Two steel side frames of a switchboard circuit breaker need a tie near their lower ends, which also carries the moulded overload relay behind it. Measured to the right from the left M6 frame bolt, the other M6 bolt is at 220 mm, the relay's two M4 screws are at 126 and 182 mm, and a spare M4 fixing is wanted at 41 mm, all on one level and in one plane. The mechanism plate begins 9 mm above that level, and the round face of the relay's setting dial, which a screwdriver must reach, begins 9 mm below it; the ends may reach 13.5 mm beyond the left bolt and 11 mm beyond the right one. The load is the relay's weight and the push of the screwdriver, all metal must be earthed, the place is dry and indoors, and 4,000 are needed a year.

All five fixings lie on one line and both frames offer flat seats, so a flat strip does the job without a bend. It is laser cut from 3 mm S235: the outline is simple, the load is small, and no die has to be paid for.

The strip is 242 × 16.5 mm. It reaches 8.5 mm above the bolts and 8 mm below them, which leaves 0.5 mm to the mechanism plate and 1 mm to the dial's face. Its ends stand 12 and 10 mm beyond the bolts, inside the frame's width.

The frame holes are 6.6 mm and the relay holes 4.5 mm, so that side frames and relay can settle before the screws are tightened. The spare fixing is tapped M4 directly in the sheet; 3 mm holds about four turns of 0.7 mm pitch, enough for a light clip. Paint keeps off rust, but the thread and the frame bolts' seats are masked, so the strip is earthed through its bolts.

CAD program (build123d, mm):

```python
"""Cross strip, its back on z = 0.

x runs right from a point 109 mm to the right of the left frame bolt, y up from the line of the fixings.
STRIP_BOLT_Z, PLATE_BOTTOM and STRIP_BOTTOM are heights above a level 90 mm below that line.
"""

from build123d import *

CLEAR = {2.5: 2.9, 3: 3.4, 4: 4.5, 5: 5.5, 6: 6.6, 8: 9}
PLATE_BOLT_XS = (-109, 111)
STRIP_BOLT_Z = 90
BLANKING_SCREW_X = -68
PLATE_T = 3
REAR_HALF, PLATE_BOTTOM, STRIP_BOTTOM = 121, 99, 82
RELAY_SCREW_XS = (17, 73)


def span(u0, u1, v0, v1, radius=0, mode=Mode.ADD):
    with Locations(((u0 + u1) / 2, (v0 + v1) / 2)):
        if radius:
            RectangleRounded(abs(u1 - u0), abs(v1 - v0), radius, mode=mode)
        else:
            Rectangle(abs(u1 - u0), abs(v1 - v0), mode=mode)


def holes(diameter, *points):
    with Locations(*points):
        Circle(diameter / 2, mode=Mode.SUBTRACT)


with BuildPart() as strip:
    with BuildSketch():
        span(-REAR_HALF, REAR_HALF, STRIP_BOTTOM - STRIP_BOLT_Z, PLATE_BOTTOM - 0.5 - STRIP_BOLT_Z, 1.5)
        holes(CLEAR[6], *[(x, 0) for x in PLATE_BOLT_XS])
        holes(CLEAR[4], *[(x, 0) for x in RELAY_SCREW_XS])
        holes(4, (BLANKING_SCREW_X, 0))  # a spare fixing
    extrude(amount=PLATE_T)

result = strip.part
```
